An operator standing beside a guided vehicle reads a touchscreen set into its side, about 550 mm above the floor. This part forms the top, back and bottom of the recess behind an opening 285 wide and 232 high; separate walls close its two ends. The screen has a 244 x 196 bezel, 10 thick, a rear body 196 x 150 and 35 deep, and four M4 threads on 220 x 172. It should lean back a few degrees toward the reader's eyes, and nothing may stand out past the vehicle's side. There is 120 mm of depth behind the opening. Make 20 a year.

Three walls in a row make a U, so this is one strip of 2 mm DC01, laser-cut and folded twice. That soft sheet folds cleanly at a 2 mm inside radius.

The lean comes from unequal legs. The top is 57 mm deep and the bottom 27, which tips the back by 30 over 232, or about 7°. Even at the shallow end, the 10 mm bezel stays well inside the opening, safe from passing loads.

The back has a 198 x 152 window, 1 mm larger all round than the screen's body, and four 4.5 mm holes for screws from behind. The screen sits 12 mm below the middle of the back, which leaves about 7 mm under the bezel, clear of the lower bend. The free edges of both legs end at the back of the side panel, where they are welded round the opening.

CAD program (build123d, mm):

```python
"""Screen niche."""

import math
from build123d import *

WIDTH = 2000
BAND_T = 8
SIDE = WIDTH / 2 - BAND_T
NICHE, NICHE_BACK, NICHE_T = (-1452, -1167, 440, 672), (965, 935), 2
NICHE_LEAN = math.degrees(math.atan2(NICHE_BACK[0] - NICHE_BACK[1], NICHE[3] - NICHE[2]))
SCREEN_BODY = (196, 150, 35)
SCREEN_SCREWS = (220, 172)
SCREEN_DROP = 12
CUT = Mode.SUBTRACT
SIGNS = (-1, 1)


def polar(radius, angle):
    return radius * math.cos(math.radians(angle)), radius * math.sin(math.radians(angle))


def corners_of(w, h):
    return [(a * w / 2, b * h / 2) for a in SIGNS for b in SIGNS]


def folded(points, thickness, radius):
    """The section of a strip whose inner face follows the points, turning left at each bend."""
    points = [Vector(p) for p in points]
    ways = [(b - a).normalized() for a, b in zip(points, points[1:])]
    edges, ends = [], []
    for out in (0, thickness):
        shift = [Vector(w.Y, -w.X) for w in ways]
        at = points[0] + shift[0] * out
        ends.append(at)
        for corner, a, b, na, nb in zip(points[1:], ways, ways[1:], shift, shift[1:]):
            centre = corner - a * radius * math.tan(math.radians(a.get_angle(b) / 2)) - na * radius
            arc = [centre + n * (radius + out) for n in (na, (na + nb).normalized(), nb)]
            edges += [Edge.make_line(at, arc[0]), Edge.make_three_point_arc(*arc)]
            at = arc[2]
        ends.append(points[-1] + shift[-1] * out)
        edges.append(Edge.make_line(at, ends[-1]))
    face = Face(Wire(edges + [Edge.make_line(ends[0], ends[2]), Edge.make_line(ends[1], ends[3])]))
    return face if face.normal_at().Z > 0 else -face


def niche_points():
    return [(0, NICHE[3] - NICHE[2]), (NICHE_BACK[1] - SIDE, NICHE[3] - NICHE[2]), (NICHE_BACK[0] - SIDE, 0), (0, 0)]


NICHE_FACE = Plane(origin=(sum(NICHE_BACK) / 2 - SIDE, 0, (NICHE[3] - NICHE[2]) / 2), x_dir=(0, 1, 0),
                   z_dir=(polar(1, NICHE_LEAN)[0], 0, polar(1, NICHE_LEAN)[1])).location * Pos(0, -SCREEN_DROP)

with BuildPart() as niche:
    extrude(Plane.XZ * folded(niche_points(), NICHE_T, NICHE_T), amount=(NICHE[1] - NICHE[0]) / 2, both=True)
    with Locations(NICHE_FACE):
        Box(SCREEN_BODY[0] + 2, SCREEN_BODY[1] + 2, 4 * NICHE_T, mode=CUT)
        with Locations(corners_of(*SCREEN_SCREWS)):
            Hole(2.25, 2 * NICHE_T)

result = niche.part
```
